A dancer arm keeps film tension. Its shaft comes through a bearing housing, and an air cylinder must turn that shaft through your lever.

Datum: shaft axis, and the housing's rear face as y = 0. The shaft end is 24.96 across, reaches y 22 and may be machined to suit. The rear bearing's inner ring, 40 across its shoulder, ends flush at y = 0 and must be held there; the housing itself must not be touched.

The cylinder's rod eye is centred at y 26, is 19.8 thick, and turns on a shoulder screw with an M6 thread. It must act 100 mm from the axis and pushes with 295 N. A fixed rubber buffer, 50 across, stands at y -10 to 15, with its axis 87.5 mm from the shaft's and 45° from the cylinder's arm at mid-swing, clockwise as seen from the housing. It must stop the lever at 20° each way. If the film breaks, expect up to 200 N m at the stop. 12 a year.

One buffer has to stop both directions, so the lever is a fork astride it. The two arms stand 90° apart and are 24 wide. An arm touches when (24 + 50) / 2 / 87.5 = sin 25°, which leaves 45 - 25 = 20° of swing.

I mill it 15 thick from 6061 plate. The profile is flat, and twelve a year don't pay for a forging die. At the stop, 200 N m acts 79 mm out with 2.5 kN. The arm's root sees 141 N m, or 98 N/mm².

A press fit alone might slip under that shock, so an 8 mm cross pin joins the 50 mm hub to the shaft. Its shear is 200,000 / (25 x 50.3) = 159 N/mm². A boss 38 across and 1 high presses on the bearing's inner ring and keeps the lever off the housing. The long arm has the M6 thread at 100.

The model, in CadQuery:

```python
"""Dancer lever. A fork astride the buffer, with the cylinder on its long arm. A cross pin, good for 370 N m, joins it to the shaft; its boss holds the rear bearing's inner ring.

Here y = 0 is the face that the boss stands on, 1 behind the housing's rear face; at mid-swing the buffer lies toward +z."""

import math
import cadquery as cq

SHOULDER = 38
DANCER_LEVER = 100
LEVER_W, LEVER_T, LEVER_HUB, LEVER_FORK, LEVER_PIN_D = 24, 15, 50, 45, 8  # each arm of the fork stands that far from its buffer

side, hub = LEVER_W / 2, LEVER_HUB / 2


def on_arm(s, u, v):
    a = math.radians(LEVER_FORK)
    return s * (u * math.cos(a) + v * math.sin(a)), v * math.cos(a) - u * math.sin(a)


def half(s, length):
    root = hub / math.cos(math.radians(LEVER_FORK)) - side
    return [(s * hub, -hub, 12), (*on_arm(s, side, root), 10), (*on_arm(s, side, length), 8), (*on_arm(s, -side, length), 8), (*on_arm(s, -side, root), 10)]


corners = half(1, DANCER_LEVER - 5) + half(-1, DANCER_LEVER + 12)[::-1]
lever = cq.Workplane("XZ").polyline([corner[:2] for corner in corners]).close().extrude(-LEVER_T)
for u, v, radius in corners:
    lever = lever.edges("|Y").edges(cq.selectors.NearestToPointSelector((u, LEVER_T / 2, v))).fillet(radius)

shoulder = cq.Workplane("XZ").circle(SHOULDER / 2).extrude(1)
bore = cq.Workplane("XZ", origin=(0, -1, 0)).circle(25 / 2).extrude(-(LEVER_T + 1))
eye = cq.Workplane("XZ").pushPoints([on_arm(-1, 0, DANCER_LEVER)]).circle(6 / 2).extrude(-LEVER_T)
pin = cq.Workplane("XY", origin=(0, LEVER_T / 2, 0)).circle(LEVER_PIN_D / 2).extrude(LEVER_HUB, both=True)

result = lever.union(shoulder).cut(bore).cut(eye).cut(pin)
```
